Under an earthed steel shelf hangs a ring choke, held by one M5 screw through its middle. One of these parts lies at each end of the ring. It centres the winding and keeps it off the metal.

Measured from the ring's axis and the winding's end face:

- Winding: 84 mm outside, 43 mm bore. Its edges are rounded to 4 mm, so the end is flat only between 51 and 76 mm diameter.
- The winding's leads leave one end 38 mm from the axis. Stay within 72 mm diameter.
- The outer side bears on the flat shelf, or on a 10 mm washer.
- The winding is live, on a 310 V supply at 20 kHz. Keep it at least 3 mm from the shelf.
- Load from a knock: ten times the choke's 0.6 kg (estimate), 60 N along the axis.
- Quantity: 1,000 a year. Air at -10 to 50 °C.

Phenolic laminate insulates, bears the screw's clamping without creeping as a soft plastic would, and turns cleanly. The shape is round throughout, so each piece is turned, from a blank sawn out of sheet. The layers then lie flat in the flange. In rod they run lengthwise, and a disc parted off from it could split between them at a fraction of the sheet's strength.

The flange is 66 mm across. It rests on the flat of the winding from 51 mm outward and passes well inside the leads. Its 4 mm thickness is also the distance between winding and shelf.

A spigot 42 mm across and 4 mm high enters the bore. Because the winding's edge is rounded, about 0.6 mm stays free all round. A 1 mm chamfer leads the spigot in without scraping the varnish. The spigot also doubles the thickness where the washer presses.

Outside the spigot only the 4 mm flange carries load. At worst, the knock's 60 N acts 12 mm out, over a circumference of 132 mm: 60 × 12/132 = 5.5 N·mm per mm, or about 2 MPa. The screw's own pull is far greater. At the 5 N·m usual for a steel M5 it is about 5,000 N (torque over 0.2 × 5 mm), which would put 170 MPa on the flange above the washer; the laminate breaks at roughly 100 MPa. So the screw is tightened to only 0.3 N·m beyond the drag of its self-locking nut. That clamps with about 300 N, five times the knock, and both together give 360 × 12/132 = 33 N·mm per mm, or about 12 MPa in the flange. The M5 screw passes a 5.5 mm hole.

The part in CadQuery (millimetres):

```python
"""Choke disc.

z = 0 is the outer side; the winding's end face lies at z = 4, and the spigot points up into the bore.
"""

import cadquery as cq

CLEAR = {2: 2.1, 3: 3.4, 4: 4.5, 5: 5.5}
CHOKE_IN = 49
CHOKE_BUILD = 3
CHOKE_DISC_D, CHOKE_DISC_T, CHOKE_SPIGOT = 66, 4, 4

disc = (
    cq.Workplane("XY")
    .circle(CHOKE_DISC_D / 2)
    .extrude(CHOKE_DISC_T)
    .faces(">Z")
    .workplane()
    .circle((CHOKE_IN - 2 * CHOKE_BUILD - 1) / 2)
    .extrude(CHOKE_SPIGOT)
    .faces(">Z")
    .edges()
    .chamfer(1)
    .faces(">Z")
    .workplane()
    .hole(CLEAR[5])
)

result = disc
```
